A robot's wrist has two drives with crossed axes, 58 mm apart along the arm. This part links the output of the first to the mount of the second. One design serves both arms; four a year.

From the first axis, with x along the arm toward the hand and y across:

- First drive's output: a 34 mm face with a 12 mm pilot, four M3 threads on a 28 mm circle at 45 degrees to x, and a 2.5 mm dowel at x 14.
- Second drive's mount: a foot 40 mm wide and 16 mm high, in the plane of that face. M4 threads at x 43 and 73, y −32 and −40; 3 mm dowels at x 50 and 66, y −36.
- The first drive's fixed mount lies 1 mm behind the face.
- On one arm a round cap is held by two M3 screws at x 0, y ±14.
- Load: 8 N m held, 18 N m at peak, in any direction.

Both neighbours touch the same plane, so a flat plate is enough: 6 mm 6061, milled, with the drive's dowel hole within 0.025 mm of true position to the bore.

The outline runs diagonally from the flange to the foot and stays at least 44 mm wide between them. At peak, 18 N m across that width less two 4.5 mm screw holes gives about 86 MPa, against a yield of about 275. The corners are rounded by 18 mm round the flange and one by 8 mm at the far end.

The M3 heads are sunk 3.2 mm from the outside, which leaves 2.8 mm under them. On the one arm the cap can then sit flat over them, on two tapped M3 holes. The other side stays plain, because the drive's mount is only 1 mm away.

At the foot, four M4 screws clamp and two dowels fix the position. Their holes are reamed together with the mount's.

The model, in FreeCAD:

```python
"""Wrist link, from the first axis: z = 0 is its outside, and both neighbours touch it at z = 6."""

import math
import FreeCAD as App
import Part
from FreeCAD import Vector

Z = Vector(0, 0, 1)
CLEAR = {1.6: 1.8, 2.5: 2.9, 3: 3.4, 4: 4.5, 5: 5.5, 6: 6.6}  # clearance holes; tapped holes are drawn at the thread's size
COUNTERBORE = {2.5: 4.8, 3: 6.2, 4: 7.6}
LEAD_IN = 0.4


def span(width, middle=0):
    return middle - width / 2, middle + width / 2


def grid(xs, ys, zs):
    return [(x, y, z) for x in xs for y in ys for z in zs]


def circle_of(d, count, z=0, start=0):
    turns = [math.radians(start + 360 * k / count) for k in range(count)]
    return [(d / 2 * math.cos(t), d / 2 * math.sin(t), z) for t in turns]


def slab(corners, low, high):
    """A plate from corners (x, y) or (x, y, radius)."""
    points = [Vector(c[0], c[1], low) for c in corners]
    solid = Part.Face(Part.makePolygon(points + points[:1])).extrude(Z * (high - low))
    for x, y, radius in (c for c in corners if len(c) == 3):
        middle = Vector(x, y, (low + high) / 2)
        solid = solid.makeFillet(radius, [e for e in solid.Edges if e.CenterOfMass.distanceToPoint(middle) < 0.001])
    return solid


def holes(d, points, way, depth):
    return [Part.makeCylinder(d / 2, depth, Vector(*p), way) for p in points]


class Unit:
    """Along z from the output flange's face back to the cover; the sockets face +x."""

    def __init__(self, screw, count, head_circle, pilot, dowel):
        self.screw = screw
        self.count = count
        self.head_circle = head_circle
        self.pilot = pilot
        self.dowel = dowel
        self.half_step = 180 / self.count

    def bolts(self, z):
        return circle_of(self.head_circle, self.count, z, self.half_step)

    def dowels(self, z):
        return circle_of(self.head_circle, 1, z)


SMALL = Unit(screw=3, count=4, head_circle=28, pilot=12, dowel=2.5)
WRIST_STEP = 58
WRIST_FACE = 45
WRIST_T = 6
GRIP = {4: 3.8, 3: 2.8}  # left under a sunk head


class Corner:
    """Where a link plate is screwed and dowelled onto the foot of the next"""

    def __init__(self, foot, screw, columns, rows, pin, pin_pitch):
        self.foot = foot  # its height
        self.screw = screw
        self.columns = columns
        self.rows = rows
        self.pin = pin
        self.pin_pitch = pin_pitch

    def screws(self, reach, shift=0):
        return grid([reach - z for z in self.rows], [shift + y for y in self.columns], [0])

    def pins(self, reach, shift=0):
        return grid([reach - self.foot / 2], span(self.pin_pitch, shift), [0])

    def face_holes(self, reach, t, shift=0):
        return holes(CLEAR[self.screw], self.screws(reach, shift), Z, t) + holes(self.pin, self.pins(reach, shift), Z, t)


WRIST_CORNER = Corner(16, 4, span(30), (4, 12), 3, 16)
LINK_REACH = WRIST_FACE - 1
LINK_TURN = App.Placement(Vector(0, 0, 0), App.Rotation(Z, -90))  # the wrist link's corner is on its side


def sunk_holes(screw, points, t):
    return holes(CLEAR[screw], points, Z, t) + holes(COUNTERBORE[screw], points, Z, t - GRIP[screw])


def bore(d, t):
    return [
        Part.makeCylinder(d / 2, t),
        Part.makeCone(d / 2, d / 2 + LEAD_IN, LEAD_IN, Vector(0, 0, t - LEAD_IN)),
    ]


def flange_seat(u, t):
    return bore(u.pilot, t) + sunk_holes(u.screw, u.bolts(0), t) + holes(u.dowel, u.dowels(0), Z, t)


WRIST_CAP_SCREWS = circle_of(SMALL.head_circle, 2, 0, 90)

plate = slab([(-21, 21, 18), (22, 21, 18), (WRIST_STEP + 20, -20, 8), (WRIST_STEP + 20, -LINK_REACH), (WRIST_STEP - 22, -LINK_REACH), (-21, -16, 18)], 0, WRIST_T)
cuts = flange_seat(SMALL, WRIST_T)
cuts += [h.transformed(LINK_TURN.toMatrix()) for h in WRIST_CORNER.face_holes(LINK_REACH, WRIST_T, WRIST_STEP)]
cuts += holes(3, WRIST_CAP_SCREWS, Z, WRIST_T)
for c in cuts:
    plate = plate.cut(c)

result = plate
Part.show(result)
```
